A cupboard door has a panel of three upright planks, flush with its frame. This is the outer plank, used on both sides. Depths are from the door's face.

- Panel opening: 305 wide, 684 high. The frame has a groove all round, 8 wide and 10 deep, starting 7 behind the face.
- Middle plank: its face is 140 wide and 7 thick. Behind that it is only 120 wide, which leaves a 10 rebate along each edge.
- The wood dries from 12% to 7% moisture. No gap may open through the panel, and no plank may split.
- The plank carries only its own weight.
- Four a cabinet, 1200 a year.

A plank held tight on all sides would split as it dries, so this one is glued only at the middle of each end. It is mahogany in two layers, rebated on the moulder and then tongued at its ends.

The front layer is 81 x 681 and 7 thick, which brings it flush with the frame. It leaves a fine seam of 0.75 at each side and 1.5 at each end.

The rear layer is 7.8 thick, to slide in the 8 groove, and 98.5 x 700. It reaches 8 into the frame's groove, and on the other side 8 behind the middle plank. Both places are 10 deep, so 2 stays free.

Drying narrows the plank by about 98.5 x 0.2% x 5 = 1 mm. The 8 overlaps still cover the seams.

The part in CadQuery (millimetres):

```python
"""Side plank. Flush with the frame; its edges move freely in the frame's groove and behind the middle plank."""

import cadquery as cq

FIT = 0.2
PLAY = 2
TENON_T = 8
GROOVE_D = 10
DOOR_W = 435
DOOR_RAIL_H = 58
LOWER_H = 800
LOWER_STILE = 65
PLANK_W, PLANK_GAP = 140, 1.5
LIP = 7
ON_FACE = (True, False, True)
PANEL_W = DOOR_W - 2 * LOWER_STILE
PANEL_H = LOWER_H - 2 * DOOR_RAIL_H
SIDE_PLANK = (PANEL_W - PLANK_W) / 2
PLANK_T = LIP + TENON_T - FIT
PLANK_TONGUE = GROOVE_D - PLAY

plank = (
    cq.Workplane("XY")
    .box(SIDE_PLANK - PLANK_GAP, PLANK_T, PANEL_H - 2 * PLANK_GAP, centered=ON_FACE)
    .union(
        cq.Workplane("XY", origin=(0, LIP, 0))
        .box(SIDE_PLANK + 2 * PLANK_TONGUE, PLANK_T - LIP, PANEL_H + 2 * PLANK_TONGUE, centered=ON_FACE)
    )
)

result = plank
```
